- Clamps a rubber-lined cable bundle at one end of a loop that a robot's turning base winds and unwinds.
- Datum: the flat seat, midway between its two M6 threads, which are 62 apart.
- Liner: split rubber block, 34 wide and 34 high, standing on the seat. Upper corners rounded by 3. Between its two lips there is room for a strap 18 wide; the lips stand 2 proud.
- The base turns ±180°, so the bundle tries to twist in the clip. It must not slip or chafe.
- Indoors, dusty. Access from above only.
- 3,000 needed a year.

To stop the bundle slipping, the strap has to hold the liner on three sides against the seat. That makes a hat shape, 34 mm wide and high inside, bent from a laser-cut strip of DC01.

The strip is 18 mm wide and 2 mm thick. It fills the room between the liner's lips and lies level with them, so the liner cannot creep out and no steel edge reaches the cables. The bends have the liner's 3 mm radius.

Each foot has a 6.6 mm hole for an M6 screw put in from above. The feet end 8 mm beyond the holes, and a 10 mm screw head clears the bend by 4 mm. After tumbling, the clip is zinc plated.

The part in CadQuery (millimetres):

```python
"""Lined clip."""

import cadquery as cq

CLEAR = {3: 3.4, 4: 4.5, 5: 5.5, 6: 6.6, 8: 9, 10: 11, 12: 13.5, 16: 17.5, 20: 22}

SHEET = 2
CLIP_WIDE = 18
LINER = 34
LINED_SPAN = 62


def saddle(d, span, wide):
    """A hat-shaped strap over a bundle of diameter d."""
    t, radius = SHEET, 1.5 * SHEET
    r, end = d / 2, span / 2 + 8
    near = [(-end, 0), (-r, 0), (-r, d), (r, d), (r, 0), (end, 0)]
    far = [(end, t), (r + t, t), (r + t, d + t), (-r - t, d + t), (-r - t, t), (-end, t)]
    strap = cq.Workplane("XZ").polyline(near + far).close().extrude(wide / 2, both=True)

    # inside and outside of each bend
    bends = [(r, 0, radius + t), (r + t, t, radius), (r, d, radius), (r + t, d + t, radius + t)]
    for x, z, bend in bends:
        for s in (1, -1):
            strap = strap.edges(cq.selectors.NearestToPointSelector((s * x, 0, z))).fillet(bend)

    holes = (
        cq.Workplane("XY")
        .pushPoints([(span / 2, 0), (-span / 2, 0)])
        .circle(CLEAR[6] / 2)
        .extrude(t)
    )
    return strap.cut(holes)


result = saddle(LINER, LINED_SPAN, CLIP_WIDE)
```
